This plate holds 96 samples, at least 300 µL each, over film discs 6.9 mm across that need a sealing band about 0.5 mm wide and at least 0.24 cm² left open. Taking the centre of the receiver's flat rim as datum, it rests on that rim at z = 0 and holds the discs at z = -10.5 mm, inside 8.4 mm square wells with 2 mm corner radii, 8 across x and 12 along y at 9 mm pitch, whose dividing walls end at z = -5.4 mm; at (-31.5, ±49.5) the inner walls rise to z = -1.6 mm (corners -0.9 mm) to centre the plate, and they must stop it seating when turned half round. The receiver's two corners at the -y end are cut off by 5.5 mm, and the plate's must match them. A lid fits bodies 122.5 to 124.5 by 80.5 to 82.3 mm, loads are its own weight and buffer at 15 to 37 °C, and 200,000 are needed yearly.

Ninety-six tapered tubes under one deck suit injection moulding, with a core pin drawn out through each mouth. Clear medical polystyrene tolerates buffer and lets film be heat-sealed to it without glue.

The tubes taper from 7.6 to 7.3 mm outside, about 0.5 mm clear of the dividing walls. Their bores run from 6.3 to 6.08 mm, then draw in to 5.84 mm at the end. That leaves 0.268 cm² open and a 0.73 mm wide face for the disc. Each tube holds about 366 µL.

Webs 3 mm deep tie the tubes together, ending 2.4 mm above the dividing walls so that small drops do not bridge across. The two tubes at the raised walls have no webs. They carry four tapered ribs each, which centre the plate within about 0.15 mm. Turned round, the plate puts webs on those walls and cannot seat. The 124 x 81.9 mm deck takes the lid, and 0.5 mm rings round the mouths hold back spills.

The model, in FreeCAD:

```python
"""Filter plate, upright. Here z = 0 is at the tube ends, 10.5 mm below the receiver's rim."""

import math
import FreeCAD as App
import Part
from FreeCAD import Vector

PITCH, ROWS, COLUMNS = 9, 8, 12
SPAN_X, SPAN_Y = (ROWS - 1) * PITCH, (COLUMNS - 1) * PITCH
WELLS = [(i * PITCH - SPAN_X / 2, j * PITCH - SPAN_Y / 2) for i in range(ROWS) for j in range(COLUMNS)]
LOCATING_WELLS = [WELLS[0], WELLS[COLUMNS - 1]]  # both ends of one row, so that a reversed filter plate stands on its webs
DIMPLES = [(side * i * PITCH, side * j * PITCH) for side in (-1, 1) for i, j in ((2, 4), (2, -1), (2, -4))]  # each between four wells
CORNER_CUT = 5.5
DRAFT = 1
DECK_W, DECK_L, DECK_T, DECK_R, DECK_DRAFT = 81.9, 124, 1.2, 0.8, 2
BEAD_W, BEAD_H, BEAD_SLOPE = 1.5, 0.5, 40
RING_D, RING_TOP_D = 8.4, 7.4
DECK_DIMPLE_D, DECK_DIMPLE_DEPTH = 3, 0.3
MOUTH_D = 6.3
LIP_D, LIP_H = 6.08, 0.6  # the bore draws in from here to widen the membrane's seat
BORE_D = 5.84  # 0.268 cm2 of open membrane
TUBE_L, TUBE_ROOT_D, TUBE_TIP_D = 10.5, 7.6, 7.3  # 0.5 clear of the dividing walls, against wicking
WEB_T, WEB_H = 0.8, 3
GUIDE_R, GUIDE_T, GUIDE_H, GUIDE_NOSE = 5, 0.9, 6, 3.5  # centring ribs on two corner tubes
DECK_TOP = TUBE_L + DECK_T
PLATE_H = DECK_TOP + BEAD_H
Z_AXIS = Vector(0, 0, 1)


def slope(height, angle):
    """Sideways run of a drafted face over that height."""
    return height * math.tan(math.radians(angle))


def polygon(points):
    return Part.makePolygon(points + points[:1])


def cut_rectangle(width, length, inset, level):
    """Corners of the outline, with all its sides moved inwards by the inset."""
    x, y = width / 2 - inset, length / 2 - inset
    cut = CORNER_CUT - inset * (2 - math.sqrt(2))
    return [Vector(x, y, level), Vector(-x, y, level), Vector(-x, cut - y, level),
            Vector(cut - x, -y, level), Vector(x - cut, -y, level), Vector(x, cut - y, level)]


def rounded(corners, radius):
    """Closed wire through the corners, each rounded to the radius."""
    arcs = []
    for i, corner in enumerate(corners):
        before = (corners[i - 1] - corner).normalize()
        after = (corners[(i + 1) % len(corners)] - corner).normalize()
        inward = (before + after).normalize()
        half = before.getAngle(after) / 2
        reach = radius / math.tan(half)
        arcs.append((corner + before * reach,
                     corner + inward * (radius / math.sin(half) - radius),
                     corner + after * reach))
    edges = []
    for i, (start, middle, end) in enumerate(arcs):
        edges.append(Part.LineSegment(arcs[i - 1][2], start).toShape())
        edges.append(Part.Arc(start, middle, end).toShape())
    return Part.Wire(edges)


def deck_outline(inset, level):
    return rounded(cut_rectangle(DECK_W, DECK_L, inset, level), DECK_R - inset)


def dimples(level, diameter, depth):
    """Round dishes with 45 degree sides, sunk into a face at that level."""
    return [Part.makeCone(diameter / 2 - depth, diameter / 2, depth, Vector(x, y, level - depth)) for x, y in DIMPLES]


def bore():
    profile = polygon([Vector(0, 0, 0), Vector(BORE_D / 2, 0, 0), Vector(LIP_D / 2, 0, LIP_H),
                       Vector(MOUTH_D / 2, 0, PLATE_H), Vector(0, 0, PLATE_H)])
    return Part.Face(profile).revolve(Vector(0, 0, 0), Z_AXIS, 360)


def web():
    """Ties two neighbouring tubes together, too high above the receiver's dividing wall to hold a drop."""
    top = WEB_T / 2
    bottom = top - slope(WEB_H, DRAFT)
    x = -PITCH / 4
    profile = polygon([Vector(x, -top, TUBE_L), Vector(x, -bottom, TUBE_L - WEB_H),
                       Vector(x, bottom, TUBE_L - WEB_H), Vector(x, top, TUBE_L)])
    return Part.Face(profile).extrude(Vector(PITCH / 2, 0, 0))


def guide():
    """A tapered rib that centres a tube in one corner of its square well before the tube ends reach the dividing walls."""
    low = TUBE_L - GUIDE_H - GUIDE_NOSE
    sections = []
    for level in (low, TUBE_L):
        inset = slope(TUBE_L - level, DRAFT)
        x, y = GUIDE_R - inset, GUIDE_T / 2 - inset
        sections.append(polygon([Vector(BORE_D / 2, -y, level), Vector(x, -y, level),
                                 Vector(x, y, level), Vector(BORE_D / 2, y, level)]))
    rib = Part.makeLoft(sections, True, True)
    y = -GUIDE_T / 2
    nose = polygon([Vector(BORE_D / 2, y, low), Vector(GUIDE_R, y, low), Vector(GUIDE_R, y, TUBE_L - GUIDE_H)])
    return rib.cut(Part.Face(nose).extrude(Vector(0, GUIDE_T, 0)))


tied = [well for well in WELLS if well not in LOCATING_WELLS]

# deck with the bead around its edge
deck = Part.makeLoft([deck_outline(slope(DECK_T, DECK_DRAFT), TUBE_L),
                      deck_outline(0, DECK_TOP),
                      deck_outline(slope(BEAD_H, BEAD_SLOPE), PLATE_H)], True, True)
field = Part.makeLoft([polygon(cut_rectangle(DECK_W, DECK_L, BEAD_W, DECK_TOP)),
                       polygon(cut_rectangle(DECK_W, DECK_L, BEAD_W - slope(BEAD_H, BEAD_SLOPE), PLATE_H))], True, True)
deck = deck.cut(field)

# rings and tubes
added = []
for x, y in WELLS:
    added.append(Part.makeCone(RING_D / 2, RING_TOP_D / 2, BEAD_H, Vector(x, y, DECK_TOP)))
    added.append(Part.makeCone(TUBE_TIP_D / 2, TUBE_ROOT_D / 2, TUBE_L, Vector(x, y, 0)))

# webs
web_x = web()
web_y = web_x.rotated(Vector(0, 0, 0), Z_AXIS, 90)
for x, y in tied:
    if (x + PITCH, y) in tied:
        added.append(web_x.translated(Vector(x + PITCH / 2, y, 0)))
    if (x, y + PITCH) in tied:
        added.append(web_y.translated(Vector(x, y + PITCH / 2, 0)))

# guides
rib = guide()
for x, y in LOCATING_WELLS:
    for angle in (45, 135, 225, 315):
        added.append(rib.rotated(Vector(0, 0, 0), Z_AXIS, angle).translated(Vector(x, y, 0)))

plate = deck.multiFuse(added).removeSplitter()

# bores and dimples
well_bore = bore()
removed = [well_bore.translated(Vector(x, y, 0)) for x, y in WELLS]
removed += dimples(DECK_TOP, DECK_DIMPLE_D, DECK_DIMPLE_DEPTH)
plate = plate.cut(removed).removeSplitter()

result = plate
Part.show(result)
```
